The nut of a pipetting tool runs down a turning spindle, carries the plunger and finally pushes the ejector. Datum: its top face, z 0, down negative.

- Spindle: polished stainless Tr5 x 1, threaded from z -3.6 to -31 with the nut at its upper stop; its Ø5.2 shoulder then sinks 0.8 mm into the top. A turning Ø6.2 bearing ring ends level with the top and must not be touched.
- Frame: bore Ø13.5 with two grooves along X, 16.3 over, 4 wide, corners R1. The top face meets the upper stop.
- Ejector ring: Ø13.4 outside, Ø9.4 bore; the nut must land on it with a face at z -4.2.
- Plunger: its Ø7.75 head hangs at z -22.5 under a snap-on cap, Ø9.2 outside, that grips the lowest 5 mm.
- A Ø1.5 knurled pin stands in the top at X -6.4.

Travel is 24.8 mm at up to 15 mm/s. Thrust reaches 67 N in ejection and 127 N in a stall on the upper stop; torque reaches 42 N mm. Steam at 121 °C; 1,000 a year.

A nut that runs on a stainless steel thread wants a different metal, so I take phosphor bronze. Tail, bead and thread are turned from rod, then the wings are milled.

The head is Ø13.42 and 4.2 high; its underside pushes the ejector. The wings are 16 over and 3.9 wide. Their flat flanks meet the grooves some 6.7 mm off the axis and hold the torque with 42 / (2 x 6.7) = 3.1 N each. Their 0.1 mm of play in the grooves lets the nut turn by about 0.8°, or 0.002 mm of travel. Round reliefs beside the wings let the cutter finish the corners.

The thread runs from 1.2 to 11 mm deep, two diameters. Below that the bore opens to Ø5.4, so the long tail adds no friction.

The tail is Ø7.75 and ends in a Ø8.15 bead with a ramp above it, over which the cap snaps. A recess of Ø6.6 x 1 clears shoulder and bearing ring. The pin's hole is Ø1.45 and 3.5 deep, for a press fit.

The part in FreeCAD (millimetres):

```python
"""Winged nut."""

import math

import FreeCAD as App
import Part
from FreeCAD import Vector

LEAD_IN = 0.3  # on bores, spigots and shaft ends
MOUTH = 0.2  # on small holes
METERING = 16.5
BLOW_OUT = 2
OVERTRAVEL = 0.3  # the robot turns back this far before the upper stop, and before the ejector's
ZERO_VOLUME = OVERTRAVEL + METERING  # below the upper stop
SHANK_H = 37
BORE_D = 13.5  # one bore centres the carrier and guides nut and slider
GROOVE_R = 1
BEARING_W = 4
BUSH_L = BEARING_W  # the outer ring lies flush, so the nut at its upper stop can't draw it out
BEARING_Z = SHANK_H - BUSH_L
SPINDLE_D = 5
NUT_TOP = BEARING_Z  # at its upper stop
NUT_D, NUT_L, TAIL_D = BORE_D - 0.08, 22.5, 7.75
NUT_SPAN, NUT_WING_W = 16, 3.9
ROOT_X, ROOT_R = 4.6, 2.1  # reliefs beside the wings
NUT_RECESS_D, NUT_RECESS = 6.6, 1  # clears the spindle's shoulder and the inner ring
NUT_THREAD, NUT_CLEAR = 11, 5.4  # two diameters engage in mid-travel, one and a half at the upper stop, one at the end of travel
BEAD_D, BEAD_L, BEAD_RAMP = 8.15, 3.8, 0.3  # the retainer snaps over this bead
PIN_X = -6.4
PIN_HOLE, PIN_STUD = 1.45, 3.5  # the pin's knurled end seats on the hole's floor
SLIDER_H = 10
NUT_HEAD = NUT_TOP - ZERO_VOLUME - BLOW_OUT - SLIDER_H  # the nut's head lands on the ring after blow-out


def solid_section(outline):
    """The outline, closed along the axis."""
    corners = [(0, outline[0][1]), *outline, (0, outline[-1][1])]
    points = [Vector(r, 0, z) for r, z in corners]
    return Part.Face(Part.makePolygon(points + points[:1]))


def nut_plan():
    x, y = NUT_SPAN / 2, NUT_WING_W / 2
    root_y = y + ROOT_R
    # where a relief runs out into the round
    d = math.hypot(ROOT_X, root_y)
    along = (d**2 + (NUT_D / 2)**2 - ROOT_R**2) / (2 * d)
    angle = math.atan2(root_y, ROOT_X) + math.acos(along / (NUT_D / 2))
    end_x, end_y = NUT_D / 2 * math.cos(angle), NUT_D / 2 * math.sin(angle)
    mid = GROOVE_R * (1 - math.sqrt(0.5))

    half = [
        Part.Arc(Vector(end_x, -end_y), Vector(ROOT_X - ROOT_R, -root_y), Vector(ROOT_X, -y)),
        Part.LineSegment(Vector(ROOT_X, -y), Vector(x - GROOVE_R, -y)),
        Part.Arc(Vector(x - GROOVE_R, -y), Vector(x - mid, -y + mid), Vector(x, -y + GROOVE_R)),
        Part.LineSegment(Vector(x, -y + GROOVE_R), Vector(x, y - GROOVE_R)),
        Part.Arc(Vector(x, y - GROOVE_R), Vector(x - mid, y - mid), Vector(x - GROOVE_R, y)),
        Part.LineSegment(Vector(x - GROOVE_R, y), Vector(ROOT_X, y)),
        Part.Arc(Vector(ROOT_X, y), Vector(ROOT_X - ROOT_R, root_y), Vector(end_x, end_y)),
        Part.Arc(Vector(end_x, end_y), Vector(0, NUT_D / 2), Vector(-end_x, end_y)),
    ]
    edges = [curve.toShape() for curve in half]
    edges += [edge.rotated(Vector(0, 0, 0), Vector(0, 0, 1), 180) for edge in edges]
    return Part.Face(Part.Wire(edges))


def nut_outline():
    """As turned, before the wings are cut; they find their grooves by the slope on their lower corners."""
    bead = [(BEAD_D / 2 - LEAD_IN, 0), (BEAD_D / 2, 0.7), (BEAD_D / 2, BEAD_L), (TAIL_D / 2, BEAD_L + BEAD_RAMP)]
    return [*[(r, z - NUT_L) for r, z in bead], (TAIL_D / 2, -NUT_HEAD), (NUT_SPAN / 2 - 0.4, -NUT_HEAD), (NUT_SPAN / 2 + 0.4, 0.8 - NUT_HEAD), (NUT_SPAN / 2 + 0.4, 0)]


def nut_bore():
    return [(NUT_CLEAR / 2, -NUT_L), (NUT_CLEAR / 2, -NUT_THREAD), (SPINDLE_D / 2, -NUT_THREAD), (SPINDLE_D / 2, -NUT_RECESS - MOUTH),
            (SPINDLE_D / 2 + MOUTH, -NUT_RECESS), (NUT_RECESS_D / 2, -NUT_RECESS), (NUT_RECESS_D / 2, 0)]


axis = Vector(0, 0, 1)
nut = solid_section(nut_outline()).revolve(Vector(0, 0, 0), axis, 360)
plan = nut_plan().translated(Vector(0, 0, -NUT_L - 1))
nut = nut.common(plan.extrude(Vector(0, 0, 2 * (NUT_L + 1))))
nut = nut.cut(solid_section(nut_bore()).revolve(Vector(0, 0, 0), axis, 360))
pin = Vector(PIN_X, 0, 0)
nut = nut.cut(Part.makeCylinder(PIN_HOLE / 2, PIN_STUD, pin, -axis))
nut = nut.cut(Part.makeCone(PIN_HOLE / 2 + MOUTH, PIN_HOLE / 2, MOUTH, pin, -axis))

result = nut.removeSplitter()
Part.show(result)
```
